We need the body of an electric cylinder, 291 mm long between a bearing block and a head, both 63 mm square. Their spigots are 50.9 mm across, 3 long at the lower end and 10 at the upper, and each is held by four M6 screws on a 46.5 mm square. A piston with a 50 mm guide band slides inside, and two opposite keys, 8 wide and reaching 28.5 from the axis, must keep it from turning. Limit switches, 4.9 wide with a 2.8 neck, go in from the upper end before the head is fitted, and have to slide along the outside. With the piston parked, its grease nipple stands 58 above the lower end, a quarter turn from the keys; air must pass near the top. A side load of 285 N acts up to 566 mm above the lower end. 300 a year.

The switches, keys and end screws all need features that run the full length, which is what an extrusion gives. One 6063-T6 profile carries two switch grooves in each face, two keyways and four 5 mm screw cores, and 87 m of it covers a year.

The keyways are 8.4 wide and reach 29 mm from the axis. That leaves 2.5 mm of wall behind them, so they lie between the grooves, at mid face.

Each end is faced and bored to 51 mm, half a millimetre deeper than its spigot, and a ramp beyond leads the guide band into the honed bore. The cores are tapped M6, 20 deep: the side load's 161 N m pulls about 1.5 kN on each of the two far screws.

The M10 x 1 grease port and the M6 breather hole, 265 up, go through a face without a keyway, where the wall is 6.5 mm.

The part in CadQuery (millimetres):

```python
"""Barrel. Its lower end lies at z = 80. The bore is honed to size. It and the keyways get the ball screw's lithium grease at assembly."""

import cadquery as cq

PITCH = {3: 0.5, 4: 0.7, 5: 0.8, 6: 1, 8: 1.25, 10: 1.5, 12: 1.75, 16: 2}
PORT_D = 10
BARREL, BARREL_R, BORE = 63, 3, 50
BLOCK_TOP = 80
BARREL_TOP = 371
TIE_SQUARE = 46.5  # ISO 15552, size 50
TIE_HOLES = [(sx * TIE_SQUARE / 2, sy * TIE_SQUARE / 2) for sx in (-1, 1) for sy in (-1, 1)]
TIE_THREAD_L = 20
GROOVE_Y, GROOVE_MOUTH, GROOVE_W, GROOVE_LIP, GROOVE_DEPTH = 11, 3, 5, 1, 4.3
BARREL_SEAT = 51  # bored at each end
BLOCK_REGISTER = 3
HEAD_REGISTER = 10
KEYWAY_W = 8.4
KEYWAY_TOP = 29
GREASE_Z = 138
BREATHER_Z = 345
LEAD_IN = 0.5


def level(z):
    return cq.Workplane("XY", origin=(0, 0, z))


def half_section(points):
    """The half section of a round piece, from (diameter, z) corners."""
    return cq.Workplane("XZ").polyline([(d / 2, z) for d, z in points]).close()


def barrel_profile():
    """The extruded profile: two switch grooves in each face, a screw port in each corner, and two keyways in the bore."""
    face = BARREL / 2
    length = BARREL_TOP - BLOCK_TOP
    base = level(BLOCK_TOP)
    body = base.rect(BARREL, BARREL).extrude(length).edges("|Z").fillet(BARREL_R)

    for y in (GROOVE_Y, -GROOVE_Y):
        mouth = base.moveTo(face - GROOVE_LIP / 2, y).rect(GROOVE_LIP, GROOVE_MOUTH).extrude(length)
        groove = (
            base.moveTo(face - (GROOVE_LIP + GROOVE_DEPTH) / 2, y)
            .rect(GROOVE_DEPTH - GROOVE_LIP, GROOVE_W)
            .extrude(length)
            .edges("|Z")
            .fillet(0.5)
            .union(mouth)
        )
        for angle in (0, 90, 180, 270):
            body = body.cut(groove.rotate((0, 0, 0), (0, 0, 1), angle))

    keyways = base.rect(2 * KEYWAY_TOP, KEYWAY_W).extrude(length).edges("|Z").fillet(0.4)
    return (
        body.cut(base.circle(BORE / 2).extrude(length))
        .cut(keyways)
        .cut(base.pushPoints(TIE_HOLES).circle((6 - PITCH[6]) / 2).extrude(length))
    )


def barrel_mouth(z, way, register):
    """The seat of a register, with a lead-in for it and a ramp for the piston's ring."""
    depth = register + 0.5
    return [(BARREL_SEAT + 2 * LEAD_IN, z), (BARREL_SEAT, z + way * LEAD_IN), (BARREL_SEAT, z + way * depth), (BORE - 1, z + way * (depth + 3))]


BARREL_MOUTHS = [barrel_mouth(BARREL_TOP, -1, HEAD_REGISTER), barrel_mouth(BLOCK_TOP, 1, BLOCK_REGISTER)]

part = barrel_profile()
for mouth in BARREL_MOUTHS:
    part = part.cut(half_section([(0, mouth[0][1]), *mouth, (0, mouth[-1][1])]).revolve(360, (0, 0), (0, 1)))

result = (
    part.cut(level(BLOCK_TOP).pushPoints(TIE_HOLES).circle(6 / 2).extrude(TIE_THREAD_L))
    .cut(level(BARREL_TOP).pushPoints(TIE_HOLES).circle(6 / 2).extrude(-TIE_THREAD_L))
    .cut(cq.Workplane("XZ").moveTo(0, GREASE_Z).circle(PORT_D / 2).extrude(-BARREL / 2))
    .cut(cq.Workplane("XZ").moveTo(0, BREATHER_Z).circle(6 / 2).extrude(-BARREL / 2))
)
```
